This wheel takes 40 mm balls from a heap above it and pushes them one by one into a channel.

- Rate: 75 balls a minute at no more than 22 rpm.
- Drive: an upright brass hub, hexagonal, 14 mm across flats, with its top at z = 37.5 over the deck below and an M4 thread there. Torque is 0.7 N m, 1.15 at its peak.
- Well: radius 67.2 at the least, floor at z = 2.5, lid underside at z = 45.5. The lid covers only the quarter where the channel leaves; balls drop in over the other three. It is open all round within 26 mm of the axis.
- Channel: parallel to y, centred 46 mm from the axis on the +x side. Balls leave toward +y, so the wheel turns anticlockwise seen from above. Its inner wall continues under the wheel up to z = 25.5, with its near face 22 mm from the axis.
- Stirring: two close-wound springs, 6.6 mm bore and 68 mm long, stand on top.
- Counting: a fixed switch has its nose 69 mm from the axis at z = 30.5 to 35.5. It must see a 6 x 3 mm disc magnet within 5 mm for every ball.
- Dry running against celluloid-like plastic balls; 3,000 a year.

At 22 rpm, three pockets give 66 balls a minute and four give 88, so there are four. Each is 43 mm across and centred 46 mm out, in line with the channel. Its trailing flank sweeps back on a 27 mm radius, so it pushes the ball along the channel and not against the inner wall.

Acetal slides dry on balls and housing. The moulding is a hollow star, open below, from z = 26.5 to 40, which passes 1 mm over the channel's wall. Its rim radius of 66 mm leaves 1.2 mm in the well.

A hexagonal sleeve reaches down to z = 24 and takes the torque over about 12 mm of hub; the M4 screw only keeps the wheel on. Two 6.7 mm pegs grip the springs.

Each horn has a 5.9 mm seat, drilled from outside, for a pressed magnet. A rib stops it with its face 65.3 mm out, 3.7 mm from the switch, and two staked lugs hold it.

The model, in CadQuery:

```python
"""Feed wheel. Each magnet is pressed in under its horn's face, and a hot tool stakes two lugs over it."""

import math
import cadquery as cq

BALL = 40
THIN = 2.5
MAGNET_D, MAGNET_H = 6, 3
POCKETS = 4
POCKET_R = 46
FEED_R = 67.5
STRIPPER_H = 23
INDEX_H = 30.5
STAR_LOW = THIN + STRIPPER_H + 1
STAR_TOP = 40
POCKET_D, FLANK_R, FLANK_TURN = BALL + 3, 27, -117
HORN_TURNS, HORN_MAGNET_R, HORN_MAGNET_Z, HORN_DRILL, HORN_STAKE = range(35, 360, 360 // POCKETS), 62.3, INDEX_H + 2.5, 5.9, (1.2, 2, 0.4)
FEED_HUB_AF = 14
FEED_SLEEVE_Z = 24
STIR_D = 9
STIR_WIRE = 1.2
STIR_PEG = 8
STIR_AT = [(15 * math.cos(math.radians(a)), 15 * math.sin(math.radians(a))) for a in (45, 225)]
PZ = (0, 0, 1)


def tan(degrees):
    return math.tan(math.radians(degrees))


def polar(r, degrees, about=(0, 0)):
    return about[0] + r * math.cos(math.radians(degrees)), about[1] + r * math.sin(math.radians(degrees))


def bar(x, y, z0, z1, draft):
    """A rectangular bar from z0 to z1; it narrows by the draft as it goes."""
    inset = 2 * abs(z1 - z0) * tan(draft)
    return (
        cq.Workplane("XY", origin=(0, 0, z0))
        .rect(x, y)
        .workplane(offset=z1 - z0)
        .rect(x - inset, y - inset)
        .loft()
    )


def hexagon(flats, z0, z1, draft):
    """A hexagonal prism from z0 to z1; it narrows by the draft as it goes."""
    end = flats - 2 * abs(z1 - z0) * tan(draft)
    return (
        cq.Workplane("XY", origin=(0, 0, z0))
        .polygon(6, 2 * flats / math.sqrt(3))
        .workplane(offset=z1 - z0)
        .polygon(6, 2 * end / math.sqrt(3))
        .loft()
    )


def star(inset):
    """Each pocket's trailing flank sweeps back like a gear tooth, so that it pushes the ball along the channel and not against its inner wall."""
    r, rim = POCKET_D / 2 + inset, FEED_R - 1.5 - inset
    seat = (POCKET_R, 0)
    centre = polar(POCKET_D / 2 + FLANK_R, FLANK_TURN, seat)
    flank_end = polar(FLANK_R - inset, -10, centre)
    pocket = (
        cq.Workplane("XY")
        .moveTo(POCKET_R, r)
        .threePointArc(polar(r, (450 + FLANK_TURN) / 2, seat), polar(r, FLANK_TURN, seat))
        .threePointArc(polar(FLANK_R - inset, (170 + FLANK_TURN) / 2, centre), flank_end)
        .lineTo(80, flank_end[1])
        .lineTo(80, r)
        .close()
        .val()
    )
    plan = cq.Sketch().circle(rim)
    for i in range(POCKETS):
        plan = plan.face(pocket, angle=i * 360 / POCKETS, mode="s")
    return (
        plan.vertices()
        .filter(lambda corner: math.hypot(corner.X, corner.Y) > rim - 0.1)
        .fillet(4 - inset)
        .reset()
    )


def feed_wheel_moulding():
    """A hollow star of four pockets; it passes over the channel's inner wall. The brass hub's hexagon drives it, and a screw keeps it on."""
    under = STAR_TOP - THIN
    low = cq.Workplane("XY", origin=(0, 0, STAR_LOW))
    wheel = low.placeSketch(star(0)).extrude(STAR_TOP - STAR_LOW, taper=0.7)
    hollow = (
        cq.Workplane("XY", origin=(0, 0, STAR_LOW))
        .placeSketch(star(2.2))
        .extrude(under - STAR_LOW, taper=0.8)
    )
    wheel = wheel.cut(hollow)
    wheel = wheel.union(hexagon(FEED_HUB_AF + 2 * THIN, under + 1, FEED_SLEEVE_Z, 0.7))

    rib_z = under + 1, STAR_LOW + 1
    wheel = wheel.union(bar(2, 46, *rib_z, 0.7)).union(bar(46, 2, *rib_z, 0.7))
    # for each index magnet a pad, and a rib behind it
    pad = bar(2, MAGNET_D + 4, *rib_z, 0.7).translate((HORN_MAGNET_R + 1.1, 0, 0))
    rib = bar(5, 2, *rib_z, 0.7).translate((HORN_MAGNET_R - 1.4, 0, 0))  # it runs 1 into the pad
    backing = pad.union(rib)
    for turn in HORN_TURNS:
        wheel = wheel.union(backing.rotate((0, 0, 0), PZ, turn))

    bore = STIR_D - 2 * STIR_WIRE
    for x, y in STIR_AT:  # the stirring springs are wound onto these pegs
        peg = (
            cq.Workplane("XZ", origin=(x, y, STAR_TOP))
            .polyline([(1.4, 0), (bore / 2 + 0.05, 0), (bore / 2 + 0.05, STIR_PEG - 0.8), (bore / 2 - 0.4, STIR_PEG), (1.6, STIR_PEG)])
            .close()
            .revolve(360, (0, 0, 0), (0, 1, 0))
        )
        wheel = wheel.union(peg)

    screw = cq.Workplane("XY", origin=(0, 0, under)).circle(4.3 / 2).extrude(THIN)
    return wheel.cut(hexagon(FEED_HUB_AF + 0.04, under, FEED_SLEEVE_Z, -0.6)).cut(screw)


def feed_wheel_blank():
    """With a seat drilled in each horn; the magnet stops on the rib behind it."""
    seat = (
        cq.Workplane("XZ", origin=(HORN_MAGNET_R, 0, HORN_MAGNET_Z))
        .polyline([(-0.3 * HORN_DRILL, 0), (0, HORN_DRILL / 2), (MAGNET_H + 1, HORN_DRILL / 2), (MAGNET_H + 1, 0)])
        .close()
        .revolve(360, (0, 0, 0), (1, 0, 0))
    )
    wheel = feed_wheel_moulding()
    for turn in HORN_TURNS:
        wheel = wheel.cut(seat.rotate((0, 0, 0), PZ, turn))
    return wheel


def stakes(out, high):
    """The two stake marks of the horn at +x, from `out` beyond the magnet's face."""
    long, wide, _ = HORN_STAKE
    return (
        cq.Workplane("YZ", origin=(HORN_MAGNET_R + MAGNET_H + out, 0, HORN_MAGNET_Z))
        .pushPoints([(0, -MAGNET_D / 2), (0, MAGNET_D / 2)])
        .rect(wide, long)
        .extrude(high)
    )


thick = HORN_STAKE[2]
wheel = feed_wheel_blank()
for turn in HORN_TURNS:
    wheel = wheel.union(stakes(0, thick).rotate((0, 0, 0), PZ, turn))
    wheel = wheel.cut(stakes(thick, 1).rotate((0, 0, 0), PZ, turn))

result = wheel
```
